An operator starts a machine's stroke with both hands on buttons at the table's front corners. This housing holds the buttons of one corner.
- It stands on a flat steel floor that is already there, with a cable window. The floor allows 105 mm across and 150 mm back from the table's front edge.
- Two M5 screws come up through the floor and hold it, 17 and 115 mm back from the front edge and 30 mm from the box's middle line, toward the table's outer side. Each goes into a steel tab of 30 x 30 x 5 mm, tapped M5, which is a part of its own.
- Two 22 mm devices (22.3 mm holes) in one line from front to back, in the middle of the width: a start button with a 40 mm head, 48 mm from the front edge, and a flush reset button with a 29.5 mm collar, 97 mm from it.
- Their contact blocks reach 46 mm below the outer top face. Leave at least 30 mm under them for leads.
- The palm comes down on it at every stroke, about 50 times an hour. No sharp corners.
- 40 a year.

The box is an open-bottomed hood, because the floor exists already. One blank of 2 mm DC01 is cut by laser. Sides and ends are bent down from the top, and the corners are welded and dressed smooth for the palm.

It is 132 mm long and 83 mm high. With contacts reaching 46 mm down, 37 mm remains for the leads to bend toward the window.

The top is 64 mm wide, which leaves 12 mm either side of the 40 mm head. The sides lean out to 103 mm at the foot, for a broad stance on the floor.

The two tapped tabs are welded to the insides of the ends, level with their lower edges, so the screws draw the box down onto the floor. The program doesn't draw them.

Both 22.3 mm holes lie on the middle line, 49 mm apart. That leaves 14 mm between the start button's head and the reset button's collar. A hand that comes from the table's front lies along this line and still reaches over the reset, but doesn't easily press it, because the reset is flush and lies 25 mm lower than the top of the start button's head.

CAD program (build123d, mm):

```python
"""Near button box."""

from build123d import *

def grid(us, vs):
    return [(u, v) for u in us for v in vs]


def both(size):
    return -size, size


SHEET = 2  # thickness t; inside bend radius 1 t
BEND = 2 * SHEET  # outside bend radius
DEVICE_HOLE = 22.3  # IEC 60947-5-1
TABLE_X = 60
TABLE_L = 597
TABLE_END = TABLE_X + TABLE_L
BOX_LS = (132, 178)
BOX_BASE = 103
BOX_TOP = 64
BOX_H = 83
START_X = 609
RESET_X = 560
ALONG_X, ALONG_Y = Plane.YZ, Plane.ZX  # places on them are (y, z) and (z, x)
ORIGIN = [(0, 0)]
CUT = Mode.SUBTRACT


def disc(d, z0, z1, at=ORIGIN, on=Plane.XY, mode=Mode.ADD):
    with Locations(*[on.location * Pos(u, v, (z0 + z1) / 2) for u, v in at]):
        Cylinder(d / 2, abs(z1 - z0), mode=mode)


def bore(d, z0, z1, at=ORIGIN, on=Plane.XY):
    disc(d, z0, z1, at, on, CUT)


def prism(sketch, z0, z1, on=Plane.XY, mode=Mode.ADD):
    extrude(on.offset(z0) * sketch, amount=z1 - z0, dir=on.z_dir, mode=mode)


def outline(*points):
    with BuildSketch() as sketch:
        with BuildLine():
            Polyline(*points, close=True)
        make_face()
    return sketch.sketch


def folded(*corners, t=SHEET):
    """Section of a bent sheet through its outside corners, anticlockwise, with an inside radius of 1 t."""
    outer = [Vector(*c) for c in corners]
    normals = [(b - a).normalized().rotate(Axis.Z, 90) for a, b in zip(outer, outer[1:])]
    inner = [p + (m + n) * (t / (1 + m.dot(n))) for p, m, n in zip(outer, normals[:1] + normals, normals + normals[-1:])]
    with BuildSketch() as sketch:
        with BuildLine():
            for side, r in ((outer, 2 * t), (inner, t)):
                at = side[0]
                for corner, within, m, n in zip(outer[1:], inner[1:], normals, normals[1:]):
                    start, middle, end = [2 * within - corner - way * r for way in (m, (m + n).normalized(), n)]
                    Line(at, start)
                    ThreePointArc(start, middle, end)
                    at = end
                Line(at, side[-1])
            Line(outer[0], inner[0])
            Line(outer[-1], inner[-1])
        make_face()
    return sketch.sketch


def button_box(length, button_xs):
    """Bent from one blank; the corners are welded and dressed. The origin is under the middle of its front end."""
    lean = (BOX_BASE - BOX_TOP) / 2 / BOX_H
    foot, head = BOX_BASE / 2 - SHEET - 0.2, BOX_TOP / 2 - SHEET - 0.2 + lean * (BEND + 1)
    relief = BOX_H - BEND - lean * BOX_TOP / 2
    prism(folded((BOX_BASE / 2, 0.5), (BOX_TOP / 2, BOX_H), (-BOX_TOP / 2, BOX_H), (-BOX_BASE / 2, 0.5)), -length, 0, ALONG_X)
    for xs in ((-BEND, 0), (-length, BEND - length)):
        prism(outline((0, relief), *grid(both(BOX_BASE), [relief + lean * BOX_BASE])), *xs, ALONG_X, CUT)
    prism(folded((0, -length), (BOX_H, -length), (BOX_H, 0), (0, 0)), BEND - BOX_TOP / 2, BOX_TOP / 2 - BEND, ALONG_Y)
    for x in (-SHEET, -length):
        prism(outline((-foot, 0), (foot, 0), (head, BOX_H - BEND - 1), (-head, BOX_H - BEND - 1)), x, x + SHEET, ALONG_X)
    bore(DEVICE_HOLE, BOX_H - SHEET, BOX_H, [(x - TABLE_END, 0) for x in button_xs])


with BuildPart() as box:
    button_box(BOX_LS[0], (START_X, RESET_X))
    mirror(about=Plane.XZ, mode=Mode.REPLACE)

result = box.part
```
